A forklift's head hangs on a beam. Under it goes a removable plate with two rollers that run behind a gear rack and stop the head from slewing. 120 a year.

Datum: the head's middle, its upright pinion shaft's axis, and the plate's upper face.
- The head's side plates stand on the upper face, 73 to 88 mm out. Each has a tongue 20 mm long downward, from 40 mm ahead of the axis to 5 mm behind it. Their edges can be tapped.
- Rollers: 52 mm, axes 60 mm to either side and 125.2 mm behind. Each stud has an eccentric collar 24 mm in diameter, 18 mm long, throw 1 mm, then an M20 thread to 41 mm.
- Each roller may be pushed rearward with 8 kN.
- The pinion's hub, 89 mm in diameter, turns on the axis and reaches 8 mm below the upper face. Its clamping screws must be reached from below.

The rollers push the plate rearward, and screws in clearance holes would slip under that. So the plate is notched around the side plates' tongues. Each notch fits at its front end, where the push bears, and has 0.4 mm of play at the other. 8 kN on 15 x 20 mm is 27 MPa, and the four M8 screws only hold the plate up.

Sideways each notch has 1 mm of play: it is cut to 72 mm from the middle, and the tongue starts at 73 mm. Cut to 73 mm, the plate would be 146 mm wide between the notches, and so is the gap between the tongues, so a head that welding has drawn in wouldn't take it. The screws' 9 mm holes give 0.5 mm a side, so a head up to 1 mm narrower still takes the plate.

It is laser-cut from S355, 176 x 230 mm. At 20 mm it is thicker than the studs' 18 mm collars, so a washer and nut clamp on the plate and not on the collar.

The two 24 mm seats are bored 1 mm to one side of the roller axes. Turning a stud then moves its roller toward the rack or away from it, by up to 1 mm.

A 95 mm hole clears the pinion's hub by 3 mm all round and gives a key access to the clamping screws with the plate in place.

CAD program (build123d, mm):

```python
"""Keeper.

x = 0 is the head's middle, and y points rearward, with the pinion shaft's axis at y = -345.
The lower face is z = 0, and the upper face, the brief's datum, is z = 20.
"""

from build123d import *

MODULE = 4
RACK_W = 35
HEAD_HALF = 88
HEAD_T = 15
HEAD_IN = HEAD_HALF - HEAD_T
HEAD_PLATE_T = 20
SHAFT_Y = -345
PINION_TEETH = 34
LOCK_D = 65
PITCH_Y = SHAFT_Y + MODULE * PINION_TEETH / 2
TRACK_D = 52
WIDE_TRACK_X = 60
ECCENTRIC = 1
ECCENTRIC_D = 24
KEEPER_TONGUE = (-385, -340)
KEEPER_SCREWS = [(x, y) for x in (-80.5, 80.5) for y in (-325, -400)]
CLEAR = {3: 3.4, 4: 4.5, 5: 5.5, 6: 6.6, 8: 9, 10: 11, 12: 13.5, 16: 17.5, 20: 22}
CUT = Mode.SUBTRACT


def rect(u0, u1, v0, v1, radius=0, mode=Mode.ADD):
    with Locations(((u0 + u1) / 2, (v0 + v1) / 2)):
        if radius:
            RectangleRounded(abs(u1 - u0), abs(v1 - v0), radius, mode=mode)
        else:
            Rectangle(abs(u1 - u0), abs(v1 - v0), mode=mode)


def discs(points, d, mode=Mode.ADD):
    with Locations(*points):
        Circle(d / 2, mode=mode)


def holes(points, d):
    discs(points, d, CUT)


def pair(point):
    """A point on the truck's left, and before it its twin on the right."""
    return [(-point[0], *point[1:]), tuple(point)]


def shifted(points, by):
    return [(u + by[0], v + by[1]) for u, v in points]


KEEPER_ROLLERS = pair((WIDE_TRACK_X, PITCH_Y - MODULE + RACK_W + TRACK_D / 2 + 0.2))
KEEPER_SEATS = shifted(KEEPER_ROLLERS, (ECCENTRIC, 0))


def tongue_notches(span):
    """The rollers pull toward +y, so a notch bears at its front end and has its play at the other.

    It is 1 deeper than its tongue, for a head that welding has drawn in.
    """
    for s in (-1, 1):
        rect(s * (HEAD_IN - 1), s * 2 * HEAD_HALF, span[0], span[1] + 0.4, mode=CUT)


with BuildPart() as keeper:
    with BuildSketch():
        rect(-HEAD_HALF, HEAD_HALF, -420, -190, 8)
        tongue_notches(KEEPER_TONGUE)
        holes([(0, SHAFT_Y)], LOCK_D + 30)
        holes(KEEPER_SEATS, ECCENTRIC_D)
        holes(KEEPER_SCREWS, CLEAR[8])
    extrude(amount=HEAD_PLATE_T)

result = keeper.part
```
